- Links a rod's end to two tension springs, which pull two parallel rods together and so hold their cups on their balls.
- Datum: a 4 mm cross pin, 35 mm long, through a rod end 26 mm across. Away from the ball, the rod end tapers to 21 mm between 8 and 10.5 mm from the pin. Toward the ball, its side facing the other rod is cut away at 45°, from 5 mm off the pin down to the rod's middle at 18 mm.
- The stirrup swings up to 50° each way on that pin, with every move. Plastic bushes are available: 4 mm bore, 5.5 mm outside, 4 mm long, with a 0.75 mm flange.
- The other rod's pin is 80 mm away, with the same fitting.
- Springs: two, side by side; 9 mm outside, 1.4 mm wire, 31 mm free length inside the hooks, 5.9 N/mm.
- Wanted: about 110 N in all, and hooks that can't wander sideways.
- Dry hall, above packed goods.
- Yearly need: 1,440.

A U-shaped strip does this with one blank and two bends: two eyes on the pin and a bridge for the springs. It is laser-cut from 1.9 mm stainless 304, which needs no coating that could flake onto goods. After bending, both eyes are reamed in line to 5.5 mm for the bushes.

The legs stand 27.8 mm apart inside: 26 mm of rod end, two bush flanges and 0.3 mm of float. The flanges keep steel off the rod end.

At 50° the bridge's inner edge comes within 21.5 × cos 50° − 4 × sin 50° = 10.76 mm of the rod's axis. That clears the rod end's 21 mm neck by only 0.26 mm, so the bends must hold the 21.5 mm to ±0.2 mm.

The bridge lies 21.5 mm from the pin. With its twin opposite, that stretches each spring by 9.5 mm, and 2 × 9.5 × 5.9 = 112 N.

Two pairs of notches, 15 mm apart, hold the hooks in place. They leave necks 5.6 mm wide, which fit inside the 6.2 mm hooks. A neck is the weakest section: 56 N at 7.35 mm from the leg gives 412 / (5.6 × 1.9²/6) = 122 MPa, well below the steel's yield.

The part in build123d (millimetres):

```python
"""Stirrup. Origin on its pivot; the bridge lies toward +x, with a pair of notches for each spring's hook."""

from build123d import *

CUP_D = 26
BUSH_D = 5.5
BUSH_FLANGE_T = 0.75
BUSH_FLOAT = 0.3
STIRRUP_T, STIRRUP_W, STIRRUP_REACH, STIRRUP_BEND, STIRRUP_EYE, STIRRUP_BLEND = 1.9, 8, 21.5, 2, 11, 3
STIRRUP_GAP = CUP_D + 2 * BUSH_FLANGE_T + BUSH_FLOAT
NOTCH_W, NOTCH_NECK, SPRING_Y = 2, 5.6, 7.5

inner, outer = STIRRUP_GAP / 2, STIRRUP_GAP / 2 + STIRRUP_T
with BuildPart() as stirrup:
    with BuildSketch() as strip:
        for reach, half, radius, mode in ((STIRRUP_REACH + STIRRUP_T, outer, STIRRUP_BEND + STIRRUP_T, Mode.ADD), (STIRRUP_REACH, inner, STIRRUP_BEND, Mode.SUBTRACT)):
            RectangleRounded(2 * reach, 2 * half, radius, mode=mode)
    extrude(amount=STIRRUP_EYE / 2 + 1, both=True)
    with BuildSketch(Plane.XZ) as leg:
        Circle(STIRRUP_EYE / 2)
        Rectangle(STIRRUP_GAP, STIRRUP_W, align=(Align.MIN, Align.CENTER))
        fillet([v for v in leg.vertices() if 0 < v.X < STIRRUP_EYE / 2], STIRRUP_BLEND)
        Circle(BUSH_D / 2, mode=Mode.SUBTRACT)
    extrude(amount=STIRRUP_GAP, both=True, mode=Mode.INTERSECT)
    with BuildSketch(Plane.YZ):
        with GridLocations(2 * SPRING_Y, NOTCH_NECK + STIRRUP_W, 2, 2):
            SlotOverall(STIRRUP_W, NOTCH_W, rotation=90)
    extrude(amount=STIRRUP_GAP, mode=Mode.SUBTRACT)

result = stirrup.part
```
